- Job: cross member of the rotating frame that carries a forklift-loaded tool plate on a turntable. The same piece serves at six places.
- Long beams: two, 50 mm wide and 100 mm high, centred 375 mm either side of the axis, undersides 560 mm above the floor.
- Hub: a 400 mm square plate, top at 560 mm. Two of the crosses stand on it, 150 mm either side of the axis.
- The other four lie in pairs, side by side, at the two ends of the frame. The tool plate's blocks rest at 660 mm, and nothing may stand higher.
- Load: 1,500 kg in all, or 3.7 kN at each end of the two hub crosses. A rough set-down can put it all on one beam.
- Number: 240 a year.

The hub crosses set the size, since the whole load passes through them. From the hub's edge to the beam's centre is 175 mm, so an even load gives 3.7 kN × 0.175 m = 644 N m.

I use S235 tube of 50 × 100 × 4 mm, standing on edge. Its section modulus is about 27 cm³, which gives 24 MPa, or 48 MPa with the full load on one beam. On edge it is three times as stiff as lying flat, and its 100 mm fills the height between the hub and the tool plate's blocks exactly.

The length is 700 mm, the clear distance between the beams' inner faces. The ends are sawn square and welded, except on the outermost two, which are welded to their neighbours' sides.

The end crosses carry less, but keeping them identical leaves one length to saw. Two side by side make a 100 mm wide end to the frame.

The part in build123d (millimetres):

```python
"""Carrier cross, drawn about its own middle: its length runs along z and its 100 mm height along y. In the frame it lies level, with its middle 610 mm above the floor."""

from build123d import *

PITCH = {3: 0.5, 4: 0.7, 5: 0.8, 6: 1, 8: 1.25, 10: 1.5, 12: 1.75, 16: 2}  # ISO 261 coarse
CARRIER = (595, 375)
WAY = {"+X": Vector(1, 0, 0), "+Y": Vector(0, 1, 0), "+Z": Vector(0, 0, 1), "-X": Vector(-1, 0, 0), "-Y": Vector(0, -1, 0), "-Z": Vector(0, 0, -1)}
CUT = Mode.SUBTRACT


def across(axis, at):
    """The sketch plane across an axis; its coordinates are the other two, in the order x, y, z."""
    return {"X": Plane.YZ.offset(at), "Y": Plane.XZ.offset(-at), "Z": Plane.XY.offset(at)}[axis[-1]]


def facing(side, at, spot=(0, 0), spin=0):
    """A place on that plane, with its z toward the side."""
    plane = across(side, at)
    return Location(Plane(plane.from_local_coords(tuple(spot)), plane.x_dir, WAY[side])) * Rot(0, 0, spin)


def disc(d, spots=((0, 0),)):
    with BuildSketch() as sketch:
        with Locations(*spots):
            Circle(d / 2)
    return sketch.sketch


def poly(points, r=0, c=0):
    area = sum(a[0] * b[1] - b[0] * a[1] for a, b in zip(points, [*points[1:], points[0]]))
    with BuildSketch() as sketch:
        Polygon(*(points if area > 0 else points[::-1]), align=None)
        if c:
            chamfer(sketch.vertices(), c)
        if r:
            fillet(sketch.vertices(), r)
    return sketch.sketch


def rect(u0, u1, v0, v1, r=0, c=0):
    return poly([(u0, v0), (u1, v0), (u1, v1), (u0, v1)], r, c)


def square(half_u, half_v, r=0, c=0, at=(0, 0)):
    return rect(at[0] - half_u, at[0] + half_u, at[1] - half_v, at[1] + half_v, r, c)


def slot(width, start, end):
    with BuildSketch() as sketch:
        SlotCenterPoint((Vector(start) + Vector(end)) / 2, start, width)
    return sketch.sketch


def pad(axis, start, end, outline, mode=Mode.ADD):
    extrude(across(axis, min(start, end)) * outline, abs(end - start), dir=WAY["+" + axis], mode=mode)


def broken(profile, lead):
    """A profile of (diameter, position) as (radius, position), with its outside corners chamfered."""
    points = [Vector(d / 2, z) for d, z in profile]
    corners = list(zip([points[-1], *points], points, [*points[1:], points[0]]))
    sense, outline = sum(b.cross(c).Z for _, b, c in corners), []
    for a, b, c in corners:
        edge = lead and b.X > 0 and (b - a).cross(c - b).Z * sense > 0 and min((a - b).length, (c - b).length) > 2.5 * lead
        outline += [b + (a - b).normalized() * lead, b + (c - b).normalized() * lead] if edge else [b]
    return [(p.X, p.Y) for p in outline]


def turned(profile, axis="Z", centre=(0, 0), mode=Mode.ADD, lead=0):
    place = Plane(facing("+" + axis, 0, centre))
    section = Plane(place.origin, place.x_dir, -place.y_dir) * poly(broken(profile, lead))
    revolve(section, Axis(place.origin, place.z_dir), mode=mode)


def machine(*cuts):
    """Faces stand above their level; seats and holes go down from it. Threads and reamed holes end in their pilot drill's hole."""
    for kind, side, at, size, depth, spots in cuts:
        out = 1 if side[0] == "+" else -1
        if kind == "face":
            pad(side[1], at, at + out * (depth + 1), rect(*size, r=10) if isinstance(size, tuple) else disc(size, spots), CUT)
        elif kind == "slot":
            pad(side[1], at, at - out * depth, slot(size, *spots), CUT)
        elif kind == "lead":
            turned([(0, at), (size + 2 * depth, at), (size - 0.2, at - out * (depth + 0.1)), (0, at - out * (depth + 0.1))], side[1], spots[0], CUT)
        else:
            pad(side[1], at, at - out * depth, disc(size, spots), CUT)
        if kind in ("tap", "ream"):
            d, more = (round(size - PITCH[size], 1), 2 * PITCH[size]) if kind == "tap" else (size - 0.2, 1)
            pad(side[1], at, at - out * (depth + more), disc(d, spots), CUT)


def machined(casting, cuts):
    with BuildPart() as part:
        add(casting)
        machine(*cuts)
    return part.part


def plate(axis, start, end, outline, *openings):
    with BuildPart() as part:
        pad(axis, start, end, outline)
        for opening in openings:
            pad(axis, start, end, opening, CUT)
    return part.part


def box_tube(w, h, wall, start, end, *cuts):
    return machined(plate("Z", start, end, square(w / 2, h / 2, 2 * wall), square(w / 2 - wall, h / 2 - wall, wall)), cuts)


result = box_tube(50, 100, 4, 25 - CARRIER[1], CARRIER[1] - 25)
```
